At the fingertip end of each air bellows on a therapy glove, the last neck has to be shut and tied to a rigid cap.

Measure from the cap's rear face, along the bellows' axis. The cap is ABS. Its socket is 13.0 mm across, narrows by 0.6 degrees a side, and is at least 7.2 mm deep. The neck enters it by 2.7 mm. It is silicone, 10.7 mm inside, with a 1.2 mm wall.

Pressure swings between -50 and +70 kPa at every stroke, so the end pushes with 10.5 N and pulls with up to 13 N, the bellows' own spring included. Both must reach the cap without hanging on the soft neck. The joint need never be opened. We build 250,000 of these a year.

One piece can seal the neck and carry the load: a barbed spigot behind, and a solid-ended head in front that is cemented into the cap. ABS moulds well and takes cement.

The spigot reaches 2.7 mm back into the neck. It is 10.75 mm across with a barb of 11.25, so inside the 13.0 mm socket the neck's wall is squeezed by about a quarter. The head follows the socket's taper, from 12.75 to 12.67 mm, with 0.1 mm all round for cement. Its bonded length of about 3.7 mm gives some 148 mm², and 13 N over that is 0.09 MPa.

The head ends 6.8 mm into the socket, short of its floor. The inside is hollowed to 8.5 mm and leaves a 1.6 mm end wall, which keeps the head from being a thick lump that sinks. A slide makes the hollow; the mould parts on the axis to free the barb.

The model, in FreeCAD:

```python
"""Tip plug. Shuts the last neck; its head is cemented in the tip cap.

X runs along the bellows' axis to the fingertip; x = 0 lies 3 mm inside the cap's rear face.
"""

import math
import FreeCAD as App
import Part
from FreeCAD import Vector

DRAFT = 1  # degrees, on rigid mouldings; about half of it on ribs and in bores
GLUE_GAP = 0.2  # on a diameter
LEAD_IN = 0.4
PITCH = 14  # from one neck of the bellows to the next
FOLDS = 4
FOLD_PITCH = 2
NECK_WALL = 1.2
NECK_BORE = 10.7
NECK_GRIP = 0.1
FOLDS_L, NECK_D = FOLDS * FOLD_PITCH, NECK_BORE + 2 * NECK_WALL
COLLAR_L, SEAT_D = PITCH - FOLDS_L, NECK_D - NECK_GRIP
SPIGOT_L = COLLAR_L / 2
SPIGOT_D = NECK_BORE + NECK_GRIP / 2
SPIGOT_RISE = 0.25
SPIGOT_BORE = 8.5
SPIGOT_STOP = 0.3
SPIGOT_BARB = (1.1, 1.3, 1.6)  # where the barb rises, and where its crest starts and ends
TIP_PLUG_L = 3.8
TIP_PLUG_WALL = 1.6


def turned(profile):
    """A solid of revolution about X from a profile (x, radius)."""
    points = [Vector(x, radius, 0) for x, radius in profile]
    face = Part.Face(Part.makePolygon(points + points[:1]))
    return Part.makeSolid(face.revolve(Vector(0, 0, 0), Vector(1, 0, 0), 360).Shells[0])


def bore(origin, direction, length, d, start=0, draft=DRAFT / 2):
    """A core pin that widens a little toward its root."""
    flare = (length - start) * math.tan(math.radians(draft))
    return Part.makeCone(d / 2 - flare, d / 2, length - start, origin + direction * start, direction)


def spigot(side=1, start=0):
    """Profile of a barbed spigot, from its shoulder to its tip."""
    r, (rise, crest, ramp) = SPIGOT_D / 2, SPIGOT_BARB
    return [(start + side * x, radius) for x, radius in ((SPIGOT_STOP, r), (rise, r), (crest, r + SPIGOT_RISE), (ramp, r + SPIGOT_RISE), (SPIGOT_L, r - SPIGOT_RISE))]


def socket_radius(depth):
    """In the tip cap, so far from its rear face."""
    return SEAT_D / 2 - (depth - LEAD_IN) * math.tan(math.radians(0.6 * DRAFT))


def tip_plug_bore():
    return bore(Vector(0, 0, 0), Vector(-1, 0, 0), SPIGOT_L, SPIGOT_BORE, start=TIP_PLUG_WALL - TIP_PLUG_L)


rear, front = (socket_radius(SPIGOT_L + x) - GLUE_GAP / 2 for x in (-SPIGOT_STOP, TIP_PLUG_L))
plug = turned([(-SPIGOT_L, 0), *spigot(-1)[::-1], (-SPIGOT_STOP, rear), (TIP_PLUG_L - LEAD_IN, front), (TIP_PLUG_L, front - LEAD_IN), (TIP_PLUG_L + 0.1, 0)])
plug = plug.cut(tip_plug_bore())

result = plug
Part.show(result)
```
